Needed 20,000 times a year, this part closes the rear of a pump's wet chamber against 8 bar of clean water at up to 80 °C and holds the fixed half of the shaft's seal. Its datum is the motor bracket's face, on which a casing flange, its skirt 240 mm across inside, clamps it with eight M6 screws on a 113 mm radius, the first 22.5° from the horizontal; both rims end in a flat 114 below the axis. The bracket centres it on a 192 mm pilot and can back it 15.7 ahead of the datum, from radius 71 to 92, while parts of the impeller's housing end 19.5 ahead and its 40 mm hub 14; a 190 × 5.3 O-ring must seal it in the casing's 204 mm bore (full width from 11 to 7 ahead, narrowed to 196 by 17 ahead, and opening on a 5 mm radius toward the flange), the seal's 33 mm seat must rest 11 behind the datum round an 18 mm shaft, and a turning disc starts at 14.5.

The pressure on the plate is π × 98² × 0.8 = 24 kN, more than a thin plate can span, so its shape brings it close to the bracket's support. It is drawn from 2 mm 304 sheet, with the holes pierced afterwards.

The front stands 18 mm ahead of the datum, so its dry side lies 0.3 mm from the support and comes to rest there under pressure. The shoulder is 196.4 mm across. It stretches the O-ring by 3% and leaves 3.8 mm to the casing's bore, which squeezes the stretched cord by about 27%. Pressure can drive the ring back against the flange, where the bore opens; there the squeeze is about 16%, still enough for a seal between parts that stand still. The shoulder's front corner, rounded to 5 mm, clears the narrow part of the bore by 0.7 mm.

In the middle a cone falls back into a pocket of 33 mm bore for the seal's seat. The pocket's floor, 11 behind the datum, stops the seat, and its rear side ends at 13, clear of the turning disc. The 22 mm hole leaves 2 mm round the shaft. The rim has a flat that follows its neighbours.

The model, in OpenSCAD:

```openscad
// Back plate.

$fn = 180;

SHEET = 2;  // thickness of the casing, whose flange carries 26 kN at 8 bar
FLANGE_X = 81;
FLANGE_FLAT = 114;
SCREWS = 8;
SCREW_R = 113;
SCREW_HOLE = 6.6;
PLATE_X = 67;
PLATE_R = 118.4;
PLATE_T = 2;
SHOULDER_R = 98.2;
CONE_R = 70;
PLATE_HOLE = 22;
SEAL_FACE_X = 89;
POCKET_D = 33;
POCKET_X = 96;
BRACKET_X = FLANGE_X + SHEET + PLATE_T;
ARC_STEPS = 6;
eps = 0.01;

function unit(v) = v / norm(v);
function point(c) = [c[0], c[1]];

// The points of an arc of the given radius in corner p, between its neighbours a and b.
function arc(a, p, b, radius) =
    let (
        u = unit(a - p),
        v = unit(b - p),
        half = acos(u * v) / 2,
        centre = p + unit(u + v) * radius / sin(half),
        first = p + u * radius / tan(half) - centre,
        start = atan2(first[1], first[0]),
        sweep = sign(cross(v, u)) * (180 - 2 * half)
    )
    [for (i = [0:ARC_STEPS])
        centre + radius * [cos(start + sweep * i / ARC_STEPS), sin(start + sweep * i / ARC_STEPS)]];

// A polygon through corners [r, z] or [r, z, radius].
module rounded(corners) {
    n = len(corners);
    polygon([
        for (i = [0:n - 1])
            let (c = corners[i])
            each len(c) == 3
                ? arc(point(corners[(i + n - 1) % n]), point(c), point(corners[(i + 1) % n]), c[2])
                : [c]
    ]);
}

// The room behind the back plate's wet or dry skin; z = 0 is the bracket's face.
module back_plate_form(inset) {
    front = PLATE_X - BRACKET_X;
    floor_z = POCKET_X - BRACKET_X;
    mouth = SEAL_FACE_X - BRACKET_X - 2;
    offset(delta = -inset)
        rounded([
            [-5, floor_z],
            [POCKET_D / 2, floor_z, 1.5],
            [POCKET_D / 2, mouth, 4],
            [CONE_R, front, 20],
            [SHOULDER_R, front, 5],
            [SHOULDER_R, -PLATE_T, 2],
            [160, -PLATE_T],
            [160, 40],
            [-5, 40]
        ]);
}

module plate() {
    difference() {
        rotate_extrude()
            intersection() {
                difference() {
                    back_plate_form(0);
                    back_plate_form(PLATE_T);
                }
                translate([PLATE_HOLE / 2, -30])
                    square([PLATE_R - PLATE_HOLE / 2, 60]);
            }

        // flat edge of the flange
        translate([-PLATE_R, -FLANGE_FLAT - 20, -PLATE_T - 1])
            cube([2 * PLATE_R, 20, PLATE_T + 2]);

        for (i = [0:SCREWS - 1])
            rotate([0, 0, (i + 0.5) * 360 / SCREWS])
                translate([SCREW_R, 0, -PLATE_T - eps])
                    cylinder(d = SCREW_HOLE, h = PLATE_T + 2 * eps, $fn = 96);
    }
}

plate();
```
